- Holds a propeller motor's rotor down in its lower bearing, and turns with it.
- Datum: the underside of that bearing.
- Bearing inner ring: 6 mm bore, 8.9 mm outside. The fixed shield begins at 9.1 mm.
- The shaft's end is inside the ring, 1.4 mm above the datum, with an M3 thread.
- A countersunk M3 screw comes up from below. Its head is 6.72 mm across, at 90°.
- The aircraft's arm lies flat 2.5 mm below the datum, and nothing may touch it.
- A fixed snap ring surrounds the space, with a bore of 12.9 mm.
- The propeller lifts with 80 N, all of which passes through here. The screw must clamp the inner ring, not the shaft.
- Exposed to damp from below; 1,500 a year.

Only 2.5 mm separates the bearing from the arm, so the screw head has to sink into the piece. A disc 2 mm thick takes the countersunk head flush and stays 0.5 mm clear of the arm.

Its 8.6 mm diameter bears on the inner ring and stops short of the shield, so the lift reaches the bearing through the part that turns.

A pilot of 5.95 mm, 0.8 mm high, centres the disc in the ring's bore. It ends 0.6 mm below the shaft, which leaves the screw room to pull the ring tight before the two could meet. It also gives the countersink depth: the cone goes 1.76 mm into a total of 2.8. The 3.2 mm hole clears the screw.

Stainless 303 stands the damp and turns cleanly from bar, which suits a small round piece. A 0.3 mm chamfer leads the pilot into the bearing.

CAD program (FreeCAD, mm):

```python
"""Retainer, from its lower face, which lies 2 mm below the bearing's underside."""

import FreeCAD as App
import Part
from FreeCAD import Vector

LEAD_IN = 0.3
RETAINER_D, RETAINER_T, RETAINER_BORE = 8.6, 2, 3.2
RETAINER_PILOT_D, RETAINER_PILOT_H = 5.95, 0.8
SCREW_HEAD_D = 6.72

top, sink = RETAINER_T + RETAINER_PILOT_H, (SCREW_HEAD_D - RETAINER_BORE) / 2
points = [
    Vector(SCREW_HEAD_D / 2, 0, 0),
    Vector(RETAINER_D / 2 - LEAD_IN, 0, 0),
    Vector(RETAINER_D / 2, 0, LEAD_IN),
    Vector(RETAINER_D / 2, 0, RETAINER_T),
    Vector(RETAINER_PILOT_D / 2, 0, RETAINER_T),
    Vector(RETAINER_PILOT_D / 2, 0, top - LEAD_IN),
    Vector(RETAINER_PILOT_D / 2 - LEAD_IN, 0, top),
    Vector(RETAINER_BORE / 2, 0, top),
    Vector(RETAINER_BORE / 2, 0, sink),
]
section = Part.Face(Part.makePolygon(points + points[:1]))
retainer = section.revolve(Vector(0, 0, 0), Vector(0, 0, 1), 360)

result = retainer
Part.show(result)
```
